A sub-micro servo tilts a toy drone's camera through this gear, at 60°/s with 8 mN·m rated and 14 mN·m at peak. The servo's shaft is 3.0 mm across with a flat 1.1 mm from its axis; 12.0 mm away lies the camera's acetal gear sector, module 0.5, cut as from 24 teeth, 20° pressure angle and 2.1 mm wide, which must turn through the same angle as the servo. The gear runs dry in a slot 3.1 mm wide with 6.8 mm from the shaft's axis to the wall, and 200,000 a year are wanted.

Equal angles at a centre distance of 12.0 mm fix 24 teeth of module 0.5. The tips reach 6.5 mm from the axis and clear the wall by 0.3 mm.

I mould it in PA6 because it runs dry against acetal, and unlike plastics wear less on each other. At peak the teeth carry 14 / 6 = 2.3 N. Over a face of 2.1 mm that is about 7 MPa at the root, low for nylon. The face matches the sector's and leaves 1 mm of the slot free in all, part of it for the stub of a pin gate on the gear's face.

The bore has a flat that takes the torque. Elsewhere it is 2.91 mm across and grips the shaft with 0.09 mm of interference. Four flutes break this grip into narrow lands, which give way as the gear is pressed on, so the hub is not strained all round.

CAD program (CadQuery, mm):

```python
"""Tilt pinion."""

import math
import cadquery as cq

RIBS, FLUTE, RIB_GRIP = 6, 0.6, 0.09  # a moulded press fit: ribs between flutes, and their interference
SPLINE_D = 3
SPLINE_FLAT = 1.1
TILT_MODULE = 0.5
TILT_TEETH = 24
TILT_FACE = 2.1


def polar(radius, degrees):
    return radius * math.cos(math.radians(degrees)), radius * math.sin(math.radians(degrees))


def teeth(module, count, backlash):
    """The outline of an involute spur gear of 20 degrees, with a tooth on +x."""
    pitch = module * count / 2
    base, tip, root = pitch * math.cos(math.radians(20)), pitch + module, pitch - module * 1.25

    def involute(r):
        a = math.acos(min(base / r, 1))
        return math.tan(a) - a

    def at(r, k, side):
        half = (module * math.pi / 2 - backlash / 2) / (2 * pitch) + involute(pitch) - involute(r)
        return polar(r, 360 * k / count + side * math.degrees(half))

    profile = cq.Workplane("XY").moveTo(*at(root, 0, -1))
    for k in range(count):
        if k:
            profile = profile.lineTo(*at(root, k, -1))
        profile = (
            profile.threePointArc(at(pitch, k, -1), at(tip, k, -1))
            .lineTo(*at(tip, k, 1))
            .threePointArc(at(pitch, k, 1), at(root, k, 1))
        )
    return profile.close()


gear = teeth(TILT_MODULE, TILT_TEETH, 0.1).extrude(TILT_FACE)

bore = (
    cq.Workplane("XY")
    .circle((SPLINE_D - RIB_GRIP) / 2)
    .extrude(TILT_FACE)
    .cut(cq.Workplane("XY").rect(6, 6).extrude(TILT_FACE).translate((-SPLINE_FLAT + 0.01 - 3, 0, 0)))
)

flutes = (
    cq.Workplane("XY")
    .pushPoints([polar(SPLINE_D / 2 - RIB_GRIP, 360 * (k + 0.5) / RIBS) for k in range(-2, 2)])
    .circle(FLUTE / 2)
    .extrude(TILT_FACE)
)

result = gear.cut(bore).cut(flutes)
```
